- Holds a hot resistor bank clear of the earthed frame, or of the bank below, inside a ventilated outdoor cabinet.
- Datum: lower bolting face. The upper bolting face is at 130 mm.
- At each end a threaded steel insert is cemented in: 24 mm diameter, 30 mm long, with a 38 x 3 mm flange whose outer side is the bolting face. The cement needs 3 mm all round, also under the flange.
- Load on the worst post: 300 N down at rest. In transport 300 N sideways at the top, together with up to 900 N down or 300 N up as the banks tip.
- Electrical: at least 180 mm of creepage and 90 mm of air between the metal ends, with dust and damp settling on the surface.
- Radiant heat from metal several hundred kelvin hotter, for minutes after a fault.
- 960 a year.

Heat, damp and voltage together rule out plastics, so this is glazed porcelain, turned before firing.

Flange and cement take 6 mm at each end, which leaves a body 118 mm tall. A plain cylinder would give little more creepage than its height. Five sheds of 80 mm diameter on a 56 mm core bring it to about 215 mm. They are thick, with 2.5 to 3 mm radii, because thin edges chip and sharp roots crack in the kiln.

Each end has a blind pocket 30 mm in diameter, the insert plus 3 mm of cement all round. The pockets stop 64 mm apart, so solid porcelain lies between the inserts. They stay unglazed, since cement hardly grips glaze and their walls are straight: the upward pull is then 300 N / (π x 30 mm x 24 mm) = 0.13 MPa on the bond.

A sharp corner round each pocket's floor could crack in the kiln like any sharp root, so it has a 3 mm radius. This leaves 24 mm of straight wall for the bond, and the cement round the insert's end is still 3 mm thick. The poured cement takes the same radius, which its designer is asked to draw.

The sideways load bends the body most at the lower pocket: 300 N x 124 mm / 15,800 mm³ = 2.4 MPa. The upward pull adds 0.2 MPa, and the sum is low for porcelain. No face needs grinding, since the cement takes up the scatter in height.

CAD program (FreeCAD, mm):

```python
"""Post insulator. Five sheds give over 200 of creepage."""

import math

import FreeCAD as App
import Part
from FreeCAD import Vector

INSULATOR_H = 130
INSERT_D = 24
INSERT_L = 30
INSERT_FLANGE = (38, 3)
CEMENT_T = 3


def outline(points):
    """A polygon; a third number rounds that corner."""
    corners = [Vector(p[0], 0, p[1]) for p in points]
    bends = []
    for i, corner in enumerate(corners):
        if len(points[i]) == 2:
            bends.append((corner,))
            continue
        radius = points[i][2]
        back = (corners[i - 1] - corner).normalize()
        ahead = (corners[(i + 1) % len(corners)] - corner).normalize()
        half = back.getAngle(ahead) / 2
        length = radius / math.tan(half)
        middle = corner + (back + ahead).normalize() * (radius / math.sin(half) - radius)
        bends.append((corner + back * length, middle, corner + ahead * length))
    edges = []
    for i, bend in enumerate(bends):
        edges.append(Part.LineSegment(bends[i - 1][-1], bend[0]).toShape())
        if len(bend) == 3:
            edges.append(Part.Arc(*bend).toShape())
    return Part.Face(Part.Wire(edges))


def revolved(points):
    return outline(points).revolve(Vector(0, 0, 0), Vector(0, 0, 1), 360)


POST_END, POST_POCKET = INSERT_FLANGE[1] + CEMENT_T, (INSERT_D / 2 + CEMENT_T, INSERT_L + CEMENT_T)

(pocket, floor), top = POST_POCKET, INSULATOR_H - POST_END
sheds = [p for z in range(20, 110, 22) for p in ((28, z - 5, 3), (40, z - 3, 2.5), (40, z + 3, 2.5), (28, z + 7, 3))]

# The corner round each pocket's floor is rounded about the insert's edge, so that the cement keeps its thickness
result = revolved([(0, floor), (pocket, floor, CEMENT_T), (pocket, POST_END), (28, POST_END, 2), *sheds,
                   (28, top, 2), (pocket, top), (pocket, INSULATOR_H - floor, CEMENT_T), (0, INSULATOR_H - floor)])
Part.show(result)
```
